Above the upper guide bush of a helium refrigerator there's an opening in the aluminium crankcase that needs a removable cover. Heights are from the crankcase's outer face.

The opening is threaded M24 × 1.5 and is 15 mm deep. Round it is a recess, 30 mm in diameter and 1.5 mm deep, for an O-ring of 26 × 2 mm. The rod, 12 mm in diameter, comes up through the floor on the axis and rises to 8.5 mm above the face at the top of its stroke. It must never touch the cover. A 3 mm vent in the floor, 9.5 mm off the axis, has to stay open so that the rod doesn't pump against trapped gas.

The helium can reach 28 bar. A sheet-metal chassis lies on the same face, with a 38 mm hole round the opening. A fitter removes the cover with an ordinary spanner at overhaul. Quantity: 500 a year.

The rod rises above the crankcase, so the cover has to be a hollow cap, not a flat plug. I turn it from 6061-T6 bar.

A 14 mm cavity runs up to 11 mm above the face, which leaves 2.5 mm over the rod's end. The roof above it is 5 mm thick. The threaded shank is 10 mm long in a hole of 15 mm, so a 5 mm gap stays at the bottom and joins the vent to the cavity.

The head is 34 mm across. It bears on the face outside the 30 mm recess and squeezes the 2 mm O-ring to 1.5 mm, or 25%. It also passes through the chassis hole with 2 mm all round. At 28 bar the gas lifts with 2.8 × 707 mm² = 2 kN. Over about 6 mm of full thread that is some 10 MPa in shear.

Two flats, 30 mm apart and 10 mm high, take the spanner.

The part in FreeCAD (millimetres):

```python
"""End plug."""

import FreeCAD as App
import Part
from FreeCAD import Vector

PORT_D = 34
PLUG_THREAD = 24
PLUG_L = 10
PLUG_ROOT, PLUG_HEAD, PLUG_FLATS = PLUG_THREAD - 2.2, 16, 30
BUSH_D = 14
SIDES = (-1, 1)


def turned(*profile):
    """A body of revolution about z, from (diameter, z) corners."""
    points = [Vector(d / 2, 0, z) for d, z in profile]
    section = Part.Face(Part.makePolygon(points + points[:1]))
    return section.revolve(Vector(0, 0, 0), Vector(0, 0, 1), 360)


def plug_thread():
    """The corners of a plug's thread and relief, below its head at z = 0."""
    return (PLUG_ROOT, -PLUG_L), (PLUG_THREAD, 1.1 - PLUG_L), (PLUG_THREAD, -3), (PLUG_ROOT, -3), (PLUG_ROOT, 0)


plug = turned((BUSH_D, -PLUG_L), *plug_thread(), (PORT_D, 0), (PORT_D, PLUG_HEAD - 1), (PORT_D - 2, PLUG_HEAD), (0, PLUG_HEAD),
              (0, PLUG_HEAD - 5), (BUSH_D, PLUG_HEAD - 5))
for side in SIDES:
    corner = Vector(side * (PLUG_FLATS / 2 + 5) - 5, -PORT_D / 2, PLUG_HEAD - 10)
    plug = plug.cut(Part.makeBox(10, PORT_D, 10, corner))

result = plug.removeSplitter()
Part.show(result)
```
